This part holds a mower's blade motor and moves 40 mm down from its top position to set the cut. Datum: the motor's mounting face on its axis, z up, at the top position.

The motor is 57 mm across and 52 long, standing above the face, shaft down. It has a 20 mm pilot and four M4 threads on a 36 mm circle. Two fixed 6 mm rods stand at y ±39, from z 33 to 115; their sockets reach z 42. A turning sleeve has two ramps, 4 mm thick and rising at 20°, at radius 45.8 to 50, which meet the part at z 98, x ±48. They must both lift it and pull it down. A fixed plate lies at z 108.

A rubber bellows with a 61.4 mm neck seals the bottom. Its lip, 1.5 mm thick, turns in under the part, where a steel plate on the motor's screws clamps it. The disc's 18 mm hub boss turns below z −7, in wet grass. The moving unit weighs 0.9 kg and sees threefold shocks. 60,000 a year.

A cup round the motor, with two ears near its top, does the whole job in one moulding. PA6-GF30 is stiff and stands the motor's warmth. The wall is about 2.5 mm. Inside and outside widen upward together, so it stays even and leaves the mould.

The ears are 24 mm long and end at z 107, just under the plate; at the lowest cut they clear the sockets by 1 mm. One has a 6.1 mm bore, drilled after moulding, which guides. The other has a slot 6.2 mm wide that only stops the cup from turning, so the rods' spacing can't jam it.

Each side has two holes for 4 mm cross pins, one above the ramp and one below, with 4.65 mm between the pins. The upper pair carries the shock, about 13 N each.

A groove in the floor takes an O-ring under the motor. Below, the bellows' lip fits round a 53 mm pad, and a ring surrounds the hub's boss to keep grass from the shaft.

The model, in CadQuery:

```python
"""Carrier. z counts from the ground: the motor's mounting face, the brief's datum, lies at z 97."""

import math
import cadquery as cq

WALL = 3
MOTOR_PCD = 36
MOTOR_PILOT = 20
CARRIER_Z = 94
CARRIER_TOP = 204
CARRIER_R = 31.3
BLADE_MOTOR_D = 57
ROD_R = 39
ROD_D = 6
EAR_L = 24
GUIDE_BORE = 6.1
CAM_Z = 195
CAM_T = 4
CAM_PIN_D = 4
CAM_PIN_Z = [CAM_Z + CAM_T / 2 + 2.15, CAM_Z - CAM_T / 2 - 2.5]
CLAMP_Z = CARRIER_Z - 1.25
CARRIER_PAD_D = 53


def slope(degrees):
    return math.tan(math.radians(degrees))


def pad(at, size, z0, z1, draft=1.0, r=0):
    """A rectangular block from z0 that narrows toward z1 by its draft, its upright corners rounded by r."""
    lean = abs(z1 - z0) * slope(draft)
    start = cq.Sketch().rect(size[0], size[1])
    end = cq.Sketch().rect(size[0] - 2 * lean, size[1] - 2 * lean)
    if r:
        start = start.vertices().fillet(r)
        end = end.vertices().fillet(r - lean)
    return (
        cq.Workplane("XY")
        .placeSketch(start, end.moved(cq.Location((0, 0, z1 - z0))))
        .loft(ruled=True)
        .translate((at[0], at[1], z0))
    )


def turned(profile, at=(0, 0)):
    """A profile of (radius, z), revolved about an upright axis."""
    return (
        cq.Workplane("XZ")
        .polyline(profile)
        .close()
        .revolve(360, (0, 0, 0), (0, 1, 0))
        .translate((at[0], at[1], 0))
    )


def post(d, z0, z1, at=(0, 0), draft=1.0):
    """A round boss or hole, d across at z0, that narrows toward z1."""
    return turned([(0, z0), (d / 2, z0), (d / 2 - abs(z1 - z0) * slope(draft), z1), (0, z1)], at)


def tube(outer, inner, z0, z1, at=(0, 0), draft=1.0):
    """A hollow boss that stands on z0: its outside narrows toward z1, and its hole toward z0."""
    lean = abs(z1 - z0) * slope(draft)
    return turned([(inner / 2 - lean, z0), (outer / 2 + lean, z0), (outer / 2, z1), (inner / 2, z1)], at)


def o_ring_groove(z, way):
    """For a 46 x 2 O-ring, squeezed by a quarter."""
    return turned([(22.7, z), (25.6, z), (25.4, z + 1.5 * way), (22.9, z + 1.5 * way)])


floor, ears = CARRIER_Z + WALL, CARRIER_TOP - EAR_L

carrier = (
    post(2 * CARRIER_R, CARRIER_Z, CARRIER_TOP, draft=-0.52)
    .union(tube(24, 20.6, CARRIER_Z + 1, CARRIER_Z - 8))  # the ring makes a labyrinth with the hub
    .union(post(CARRIER_PAD_D, CARRIER_Z + 1, CLAMP_Z, draft=3))
)
for side in (-1, 1):
    carrier = (
        carrier
        .union(post(12.4, CARRIER_TOP, ears, (0, side * ROD_R), 0.6))
        .union(pad((0, side * 33), (3.6, 6), CARRIER_TOP, ears + 1, 0.6))
        .union(pad((side * 37.4, 0), (14.8, 8.2), CARRIER_TOP, CAM_PIN_Z[1] - 4.2, 0.6))
    )

motor_bore = post(BLADE_MOTOR_D + 0.5, floor, CARRIER_TOP + 1, draft=-0.52).faces("<Z").edges().fillet(1)
carrier = carrier.cut(motor_bore).cut(o_ring_groove(floor, -1))

# the second rod only keeps it from turning
carrier = carrier.cut(
    pad((0, -ROD_R), (ROD_D + 0.2, ROD_D + 1), ears, CARRIER_TOP + 1, -0.55, ROD_D / 2 - 0.1)
)

motor_holes = (
    cq.Workplane("XY", origin=(0, 0, CLAMP_Z))
    .circle(MOTOR_PILOT / 2)
    .polarArray(MOTOR_PCD / 2, 45, 360, 4)
    .circle(4.5 / 2)
    .extrude(floor + 1 - CLAMP_Z)
)
cam_pins = (
    cq.Workplane("YZ")
    .pushPoints([(0, z) for z in CAM_PIN_Z])
    .circle(CAM_PIN_D / 2)
    .extrude(46, both=True)
)
guide = cq.Workplane("XY", origin=(0, ROD_R, ears)).circle(GUIDE_BORE / 2).extrude(EAR_L)

result = carrier.cut(motor_holes).cut(cam_pins).cut(guide)
```
